- Purpose: join the magnet ring of an outrunner motor to its shaft, and seat the propeller.
- Heights count from the motor's mounting face.
- Shaft: a seat of 5.53 mm above a collar of 6.5 mm, whose top is at 14.7 mm.
- Propeller: hub 13.6 mm across, underside at 18.5 mm, clamped down by a nut on the shaft.
- Steel ring: bore 30.8 mm, outside 33.3 mm, top at 13.6 mm.
- Inside the ring lie 14 magnets, each 19° wide and 1.2 mm thick, with their tops at 12 mm. They need even spacing.
- Stator: 28 mm across; its coils reach up to 13.2 mm, out to 12.7 mm from the axis. They need cooling air.
- 0.3 N m of torque passes from ring to propeller, at up to 21,500 rpm, so it must run true.
- 200,000 a year, for dusty outdoor use.

At 21,500 rpm the ring must run concentric with the shaft, so the bell is turned, in aluminium 7075-T6 for strength at low mass. Windows and notches are milled afterwards.

The 5.5 mm bore presses on the shaft by 0.03 mm and rests on the collar. The nut's pull thus goes through propeller and hub into the collar. The seat on top is 11 mm across.

A spigot enters the steel ring with 0.05 mm of interference and centres it. Its lower end is cut into 14 prongs, 1.5 mm long, which reach down between the magnets and space them with 0.05 mm of play at each side. The spigot's bore of 29.2 mm clears the stator by 0.6 mm.

Six spokes, 2.2 mm wide, carry the torque. Air passes through the windows between them to the coils. The underside slopes up toward the hub and clears the coils by about 0.8 mm.

The part in FreeCAD (millimetres):

```python
"""Bell."""

import math
import FreeCAD as App
import Part
from FreeCAD import Vector

MOTOR_D = 33.3
STATOR_D = 28
STATOR_H = 7
STATOR_Z = 5
AIR_GAP, MAGNET_T, MAGNET_ARC, POLES = 0.2, 1.2, 19, 14  # the flux ring behind them is 1.25 thick, and stays under its knee
RING_BORE = STATOR_D + 2 * (AIR_GAP + MAGNET_T)
RING_TOP = 13.6
RING_PRESS = 0.05
SPIGOT_Z, SPIGOT_BORE = STATOR_Z + STATOR_H, 29.2
PRONG_Z, MAGNET_PLAY = SPIGOT_Z - 1.5, 0.05  # the spigot ends in prongs that space the magnets, with this play each side
RIM_TOP, DOME_TOP, SEAT_Z, SEAT_D, HUB_BORE = 14.6, 16.8, 18.5, 11, 5.5
SPOKES, SPOKE_W, WINDOW_IN, WINDOW_OUT, WINDOW_R = 6, 2.2, 6.6, 14.4, 1.4
COLLAR_TOP = 14.7
LEAD_IN = 0.3


def both_sides(half):
    """The corners of a whole outline, from those on the +y side."""
    return half + [(x, -y) for x, y in reversed(half)]


def turned(profile):
    """A round piece from its half section (radius, z)."""
    points = [Vector(r, 0, z) for r, z in profile]
    face = Part.Face(Part.makePolygon(points + points[:1]))
    return face.revolve(Vector(0, 0, 0), Vector(0, 0, 1), 360)


def polar(shape, count):
    """Copies of a shape, evenly spaced around the z axis."""
    return [shape.rotated(Vector(0, 0, 0), Vector(0, 0, 1), i * 360 / count) for i in range(count)]


def bell_profile():
    """Half section of the bell as turned."""
    bore, rim, spigot, seat = HUB_BORE / 2, MOTOR_D / 2, (RING_BORE + RING_PRESS) / 2, SEAT_D / 2
    return [(bore, SEAT_Z), (seat - LEAD_IN, SEAT_Z), (seat, SEAT_Z - LEAD_IN), (seat, DOME_TOP), (rim - 1, RIM_TOP + 0.7), (rim, RIM_TOP), (rim, RING_TOP), (spigot, RING_TOP),
            (spigot, PRONG_Z + LEAD_IN), (spigot - LEAD_IN, PRONG_Z), (SPIGOT_BORE / 2, PRONG_Z), (SPIGOT_BORE / 2, RIM_TOP - 0.8), (seat, COLLAR_TOP), (bore + LEAD_IN, COLLAR_TOP), (bore, COLLAR_TOP + LEAD_IN)]


def bell_window():
    """One of the air windows between the spokes."""
    half = []
    for radius in (WINDOW_IN, WINDOW_OUT):
        angle = math.pi / SPOKES - math.asin(SPOKE_W / 2 / radius)
        half.append((radius * math.cos(angle), radius * math.sin(angle)))
    a, b, c, d = [Vector(x, y, SPIGOT_Z) for x, y in both_sides(half)]
    outline = Part.Wire([
        Part.LineSegment(a, b).toShape(),
        Part.Arc(b, Vector(WINDOW_OUT, 0, SPIGOT_Z), c).toShape(),
        Part.LineSegment(c, d).toShape(),
        Part.Arc(d, Vector(WINDOW_IN, 0, SPIGOT_Z), a).toShape(),
    ])
    window = Part.Face(outline).extrude(Vector(0, 0, SEAT_Z - SPIGOT_Z))
    corners = [e for e in window.Edges if e.BoundBox.ZLength > 1]
    return window.makeFillet(WINDOW_R, corners)


def magnet_notch():
    """The room of one magnet between two prongs; its flanks run out past both faces of the spigot."""
    spread, tip = math.tan(math.radians(MAGNET_ARC / 2)), -MAGNET_PLAY / math.sin(math.radians(MAGNET_ARC / 2))
    corners = both_sides([(x, (x - tip) * spread) for x in (SPIGOT_BORE / 2 - 2, RING_BORE / 2 + 2)])
    points = [Vector(x, y, PRONG_Z) for x, y in corners]
    face = Part.Face(Part.makePolygon(points + points[:1]))
    return face.extrude(Vector(0, 0, SPIGOT_Z - PRONG_Z))


bell = turned(bell_profile())
bell = bell.cut(polar(magnet_notch(), POLES))
bell = bell.cut(polar(bell_window(), SPOKES))

result = bell.removeSplitter()
Part.show(result)
```
